**Task:** close a clamping insert on a glass tube with a 60 degree turn by hand, and stop the tube at its shoulder.

Datum: end face of the steel hub, positive toward the flask; sizes in mm.

- Hub thread: male, 34 x 3, from -12 to 0, the last 2 chamfered.
- Insert: 28.2 across, its end face at +4 when tight.
- Tube: 22, with a 45 degree shoulder to be met at +27. Vacuum presses it there with 38 N.
- A fixed collar on the hub, 72 across, ends at -3. Inside it is 67 wide, with an opening of 41.8 in its floor.
- A push-off nut with female thread 32 x 2, 10 long, runs on this piece.
- Hand torque 1.8 Nm; must not loosen while turning.
- Solvent vapour; 3,000 yearly.

One moulding in PP-GF30 combines nut, stop and screw. It resists the solvents, and unscrewing cores form its threads.

The inner sleeve engages 9 mm of the hub's full thread, three turns. The lead angle is only atan(3 / 34π) = 1.6 degrees, far below the friction angle, so the ring stays tight by itself. A web 2.5 thick presses the insert at +4.

Toward the flask a sleeve 32 across carries the 32 x 2 thread for the push-off nut. It ends at +27 with a 45 degree chamfer, on which the tube's shoulder seats and takes the vacuum's thrust.

The grip is a skirt about 64 across, starting 1 mm beyond the fixed collar, so one hand can hold the collar while the other turns. Two lugs raise it to 68 mm; there 1.8 Nm needs 26 N on each side. The skirt is hollow, so walls stay near 3 mm, except at the lugs, where they reach 5.6 mm.

The model, in FreeCAD:

```python
"""Lock ring. Z runs toward the flask; the brief's datum, the hub's end face, lies at z = 78."""

import math

import FreeCAD as App
import Part
from FreeCAD import Vector

TUBE_D = 22
TUBE_STOP_X = 105
HUB_X = (-44, 78)
NOSE_D = 34
RING_X = (67, 81)
RING_R = 36
RING_SHOULDER = 82
SLEEVE_X = (85, TUBE_STOP_X)
SLEEVE_D = 32
HUB_COLLAR_X = (51, 75)


def spin(corners):
    """Revolves (r, z) corners about Z."""
    points = [Vector(r, 0, z) for r, z in corners]
    section = Part.Face(Part.makePolygon(points + points[:1]))
    return section.revolve(Vector(0, 0, 0), Vector(0, 0, 1), 360)


def rounded_rectangle(size, r, z):
    """A centred rectangular wire with rounded corners, at height z."""
    x, y = size[0] / 2 - r, size[1] / 2 - r
    corners = [(x, y, 0), (-x, y, 90), (-x, -y, 180), (x, -y, 270)]
    arcs = [Part.makeCircle(r, Vector(cx, cy, z), Vector(0, 0, 1), angle, angle + 90)
            for cx, cy, angle in corners]
    edges = []
    for arc, following in zip(arcs, arcs[1:] + arcs[:1]):
        edges += [arc, Part.makeLine(arc.Vertexes[-1].Point, following.Vertexes[0].Point)]
    return Part.Wire(edges)


def pad(size, height, draft, r):
    """A rectangular feature that stands on the XY plane."""
    inset = height * math.tan(math.radians(draft))
    top = (size[0] - 2 * inset, size[1] - 2 * inset)
    return Part.makeLoft([rounded_rectangle(size, r, 0), rounded_rectangle(top, r - inset, height)], True, True)


HUB_BORE = TUBE_D + 0.5
SKIRT_X = HUB_COLLAR_X[1] + 1

(back, front), nose, sleeve = RING_X, NOSE_D / 2, SLEEVE_D / 2
ring = spin([
    (RING_R - 3.9, SKIRT_X), (RING_R - 4.1, front - 1), (RING_R - 5, front), (nose + 3.2, front + 1),
    (nose + 3, SLEEVE_X[0] - 0.5), (sleeve, SLEEVE_X[0] - 0.5), (sleeve, TUBE_STOP_X), (sleeve - 2.2, TUBE_STOP_X), (sleeve - 3.2, TUBE_STOP_X - 1),
    (sleeve - 3.4, SLEEVE_X[0]), (HUB_BORE / 2, SLEEVE_X[0] - 0.5), (HUB_BORE / 2, RING_SHOULDER), (nose - 0.1, RING_SHOULDER), (nose, HUB_X[1] + 1),
    (nose, back), (nose + 3, back), (nose + 3.2, front - 2), (RING_R - 6.8, front - 2.8), (RING_R - 6.5, SKIRT_X)])

grip = pad((4, 17), front - SKIRT_X - 0.5, 3, r=1.5).translated(Vector(RING_R - 3.8, 0, SKIRT_X))
grips = [grip.rotated(Vector(0, 0, 0), Vector(0, 0, 1), angle) for angle in (160, 340)]

result = ring.multiFuse(grips).removeSplitter()
Part.show(result)
```
